Two of these, facing each other, lift a bottle by its cap out of a full tote. Datum: the bottle's axis, z = 0 at the gripper jaw's lower face.

The jaw is 28 mm wide and runs from y = 10 to 34, with two M4 threads at x = ±7, y = 20. It closes with 90 N and opens 15 mm along y. Rubber pads 16 x 16 x 2 are glued to the finger and give 0.3 mm.

The cap is 60 mm across, from z = -12 to -30. Neighbouring caps stand at the same height on a 79 mm square grid, and any bottle may be 3 mm off centre. Dividers begin at z = -37. In the outer cells the tote's wall is at x = 38.

The bottle weighs up to 2 kg and must be centred both ways. We need 48 fingers a year.

Room between the caps is on the diagonals, so each finger sends two prongs down there, at 50° either side of its stroke. The two form a vee that centres the cap in x as well as y.

Each pad presses with 90 / (2 cos 50°) = 70 N. A prong is 16 wide and 6 thick, loaded 13 mm below the plate: 70 x 13 / 96 = 9.5 MPa. 6061 is ample. The finger is milled from a block and tumbled, which takes the edge off anything that meets a bottle.

The plate is 8 mm thick and passes 4 mm over the caps. Its screws are countersunk from below, so nothing hangs from it. The prongs end at z = -30, level with the cap's lower edge and 7 mm above the dividers.

Open, a prong is 11 mm from a centred neighbour. The tightest spot is the tote's wall, 4 mm from the prong's corner.

The part in CadQuery (millimetres):

```python
"""Finger."""

from math import radians, tan
import cadquery as cq

BOTH = (-1, 1)

CLEAR = {3: 3.4, 4: 4.5, 5: 5.5, 6: 6.6, 8: 9, 10: 11, 12: 13}
FINGER_SCREWS = [(-7, 20), (7, 20)]
FINGER_T = 8
FINGER_H = 30
FINGER_Y = 12
PRONG_T = 6
PRONG_TURN = 50
PAD = (16, 16, 2)
CAP_D = 60
PRONG_Y = CAP_D / 2 + PAD[2] - 0.3  # the pads give 0.3


def mirrored(half):
    """The corners of one side, followed by those of the other."""
    return half + [(-x, y) for x, y in reversed(half)]


def make_finger():
    """Round the bottle's axis, its top at z = 0. The plate passes over the caps, and the prongs dip between the neighbours' caps."""
    w = PAD[0] / 2
    turn = cq.Location((0, 0, 0), (0, 0, 1), -PRONG_TURN)
    heel, toe = ((turn * cq.Location((x, PRONG_Y + PRONG_T, 0))).toTuple()[0][:2] for x in (w, -w))
    root = (heel[0] - (heel[1] - FINGER_Y) * tan(radians(PRONG_TURN)), FINGER_Y)
    finger = cq.Workplane("XY").polyline(mirrored([root, heel, toe])).close().extrude(-FINGER_T)

    prong = (
        cq.Workplane("XY")
        .center(0, PRONG_Y + PRONG_T / 2)
        .rect(2 * w, PRONG_T)
        .extrude(-FINGER_H)
    )
    for s in BOTH:
        finger = finger.union(prong.rotate((0, 0, 0), (0, 0, 1), s * PRONG_TURN))

    underside = cq.Plane(origin=(0, 0, -FINGER_T), xDir=(-1, 0, 0), normal=(0, 0, -1))
    return (
        finger.copyWorkplane(cq.Workplane(underside))
        .pushPoints(FINGER_SCREWS)
        .cskHole(CLEAR[4], 2 * 1.12 * 4, 90)
    )


result = make_finger()
```
